- Job: the lower outside skin of a cargo drone's fuselage, from y = -720 to 520 mm (y forward, z up; z = 0 is the plane where it meets the upper shells).
- Outside shape: a fair, rounded surface. Half width / depth: 66 / 88 at y -215, 97 / 128 at y 30, 111 / 126 at y 260, 76 / 68 at y 495.
- Inside, it is glued to a deck at z = 0, to frames at y 400, 145, -145 and -580, to two upright keels of 4 at x ±32 between y 147 and 398, and to spigots of the nose and tail cones, 22 long.
- These pass through it, all centred on x = 0: a removable cargo pan, 113 x 263 with corners of 12 at its rim (z -14), at y 0; two plinths of 28 x 34 with corners of 3.5 at y ±169.5; a plinth of 46 x 110 with corners of 4.5 at y -268; four posts of 14 diameter on a 40 square at y 234. The pan narrows downward by 1 degree a side, and a foam tape 4 thick round it seals against the opening's edge. Plinths and posts stand on blocks that are glued to the skin's inside round their openings and close them.
- Loads: air pressure and handling. Leg and cargo loads go to the frames. Aft of y -145 this skin, the upper shell and the deck are also the tail boom: a touchdown puts 130 N up on the foot under the tail at y -872, three times its share at rest, and the pusher motor thrusts forward with 75 N.
- Outdoors, in sun and showers.
- 200 a year.

The skeleton takes the legs' and the cargo's loads, so ahead of y -145 this piece only has to hold its shape and keep the weather out. Behind that it is the lower half of the tail boom. At y -450 the rear foot's 130 N bends it with 130 x 422 = 55,000 N mm; both shells together, 84 x 92 and 1.2 thick, have a second moment of about 340,000 mm4, so the stress is 7.4 MPa. ABS yields at about 40, and a tube like this buckles at over 15.

I form it from ABS sheet and paint it. The wall is 1.2 mm as drawn; the sheet stretches about 1.7 times over the tool, so it starts at 2 mm. It is 1.24 m long, and at 200 a year one forming tool serves.

The parting lies at z = 0, near the widest section. From there the sides lean inward by 2 degrees, so the shell lifts off its tool. It has no flanges; deck, frames and spigots back its edges from inside and take the glue.

The openings are routed after forming. The pan's is 115 x 265 mm, which leaves 1 mm all round the pan's rim as it passes, for a part that goes in and out daily. Round the shut pan the gap is 2.2 to 3 mm, as the pan narrows downward, and its foam tape of 4 mm fills it. The plinths are glued once, so they get 0.5 mm a side. All corners have a radius of 4 mm or more, which a 6 mm cutter can follow. The four posts pass through drilled 15 mm holes, again with 0.5 mm a side, so the legs' load doesn't bear on the skin.

CAD program (build123d, mm):

```python
"""Belly shell."""

import math
from bisect import bisect
from functools import cache
from build123d import *

GLUE = 0.15  # bond line
SEAM = GLUE / 2  # from a shell's edge to the parting
HULL = (  # y, half width, back, belly, fullness
    (-965, 32, 32, 32, 2), (-840, 33, 33, 33, 2.05), (-710, 34, 35, 35, 2.1), (-580, 36, 38, 38, 2.15),
    (-450, 42, 46, 46, 2.2), (-330, 52, 60, 64, 2.3), (-215, 66, 76, 88, 2.4), (-100, 81, 89, 112, 2.5),
    (30, 97, 97, 128, 2.5), (150, 108, 99, 131, 2.5), (260, 111, 96, 126, 2.5), (360, 106, 86, 110, 2.4),
    (450, 91, 68, 86, 2.3), (495, 76, 55, 68, 2.2), (535, 56, 40, 47, 2.1), (565, 34, 25, 28, 2), (597, 7, 7, 7, 2))
NOSE_JOINT = 520
TAIL_JOINT = -720
SHELL = 1.2
LEAN = math.tan(math.radians(2))  # draft of the shells at their parting
PAN_W = 113
PAN_L = 263
PAN_R = 12
PAN_GAP = 1
CATCH_PLINTH = (28, 34)
CATCH_PLINTH_Y = 169.5
BELLY_SEAT_Y = -268
SEAT_PLINTH = (46, 110)
LEG_SEAT = -131
LEG_SCREWS = (40, 40)
LEG_MOUNT_Y = 234
LEG_POST = 14
ROUTER_R = 3
ORIGIN = Location()
FLIP = Rot(180, 0, 0)


def grid(a, b):
    return [Pos(i * a / 2, j * b / 2) for i in ((-1, 1) if a else (0,)) for j in (-1, 1)]


CUT, UPRIGHT = Mode.SUBTRACT, (Align.CENTER, Align.CENTER, Align.MIN)


def boss(places, d, z0, z1, mode=Mode.ADD):
    """A cylinder along z of each place."""
    with Locations(*[place * Pos(0, 0, z0) for place in places]):
        Cylinder(d / 2, z1 - z0, align=UPRIGHT, mode=mode)


def bore(places, d, z0, z1):
    boss(places, d, z0, z1, CUT)


def pad(places, width, length, z0, z1, radius=0, mode=Mode.ADD):
    """A rectangle about each place, extruded along its z."""
    with BuildSketch(*[Plane(place).offset(z0) for place in places]) as outline:
        RectangleRounded(width, length, radius) if radius else Rectangle(width, length)
    extrude(outline.sketch, z1 - z0, mode=mode)


def curve(points):
    return Edge.make_spline(points, parameters=list(range(len(points))))


def lines(*points):
    return [Edge.make_line(a, b) for a, b in zip(points, points[1:])]


def spaced(a, b, step):
    count = max(math.ceil(abs(b - a) / step), 3)
    return [a + (b - a) * k / count for k in range(count + 1)]


@cache
def curvatures(rows, column):
    """Second derivatives of the natural spline through one column of a table."""
    steps = [b[0] - a[0] for a, b in zip(rows, rows[1:])]
    slopes = [(b[column] - a[column]) / h for a, b, h in zip(rows, rows[1:], steps)]
    factor, rest = [0], [0]
    for k in range(1, len(steps)):
        pivot = 2 * (steps[k - 1] + steps[k]) - steps[k - 1] * factor[-1]
        rest.append((6 * (slopes[k] - slopes[k - 1]) - steps[k - 1] * rest[-1]) / pivot)
        factor.append(steps[k] / pivot)
    out = [0]
    for f, r in zip(factor[::-1], rest[::-1]):
        out.insert(0, r - f * out[0])
    return out


def faired(rows, column, at):
    k = min(max(bisect([row[0] for row in rows], at) - 1, 0), len(rows) - 2)
    h, bend = rows[k + 1][0] - rows[k][0], curvatures(rows, column)
    b = (at - rows[k][0]) / h
    a = 1 - b
    return a * rows[k][column] + b * rows[k + 1][column] + ((a ** 3 - a) * bend[k] + (b ** 3 - b) * bend[k + 1]) * h * h / 6


def surface_point(rows, y, angle):
    """The point of a body at y, at an angle round it from +x."""
    c, s = math.cos(math.radians(angle)), math.sin(math.radians(angle))
    wide, up, down, n = (faired(rows, k, y) for k in (1, 2, 3, 4 if s > 0 else -1))
    r = (abs(c) ** n + abs(s) ** n) ** (-1 / n)
    z = (up if s > 0 else down) * r * s
    return Vector((wide - LEAN * abs(z)) * r * c, y, z)


def outward(rows, y, angle):
    ahead = surface_point(rows, y + 0.5, angle) - surface_point(rows, y - 0.5, angle)
    return ahead.cross(surface_point(rows, y, angle + 0.5) - surface_point(rows, y, angle - 0.5)).normalized()


def skin_point(rows, y, angle, inset=0):
    """The point on the same ray that lies inset under the surface."""
    p = surface_point(rows, y, angle)
    ray = Vector(p.X, 0, p.Z)
    return p - ray * (inset / ray.dot(outward(rows, y, angle))) if inset else p


def skin_arc(rows, y, half, inset=0, rim=0):
    """The upper (half = 1) or lower (-1) outline at y, from +x to -x; it ends rim short of the datum."""
    points = [skin_point(rows, y, half * angle, inset) for angle in spaced(0, 180, 10)]
    for k in (0, -1):
        points[k] = Vector(points[k].X, y, half * rim)
    return points


def shell_sections(y0, y1, half):
    sections = []
    for y in spaced(y0 + SEAM, y1 - SEAM, 15):
        outer, inner = skin_arc(HULL, y, half, 0, SEAM), skin_arc(HULL, y, half, SHELL, SEAM)[::-1]
        sections.append(Face(Wire([curve(outer), *lines(outer[-1], inner[0]), curve(inner), *lines(inner[-1], outer[0])])))
    return sections


LEG_POSTS = [Pos(0, LEG_MOUNT_Y, LEG_SEAT) * at * FLIP for at in grid(*LEG_SCREWS)]
CATCH_PLINTHS = [Pos(0, end * CATCH_PLINTH_Y) for end in (1, -1)]


def belly_windows():
    """Place, width, length and corner radius of the routed openings: for the pan and the three plinths."""
    return [(ORIGIN, PAN_W + 2 * PAN_GAP, PAN_L + 2 * PAN_GAP, PAN_R + PAN_GAP),
            *((place, CATCH_PLINTH[0] + 1, CATCH_PLINTH[1] + 1, ROUTER_R + 1) for place in CATCH_PLINTHS),
            (Pos(0, BELLY_SEAT_Y), SEAT_PLINTH[0] + 1, SEAT_PLINTH[1] + 1, ROUTER_R + 2)]


with BuildPart() as shell:
    loft(shell_sections(TAIL_JOINT, NOSE_JOINT, -1))
    for place, width, length, radius in belly_windows():
        pad([place], width, length, -200, -20, radius, CUT)
    bore(LEG_POSTS, LEG_POST + 1, -15, 5)

result = shell.part
```
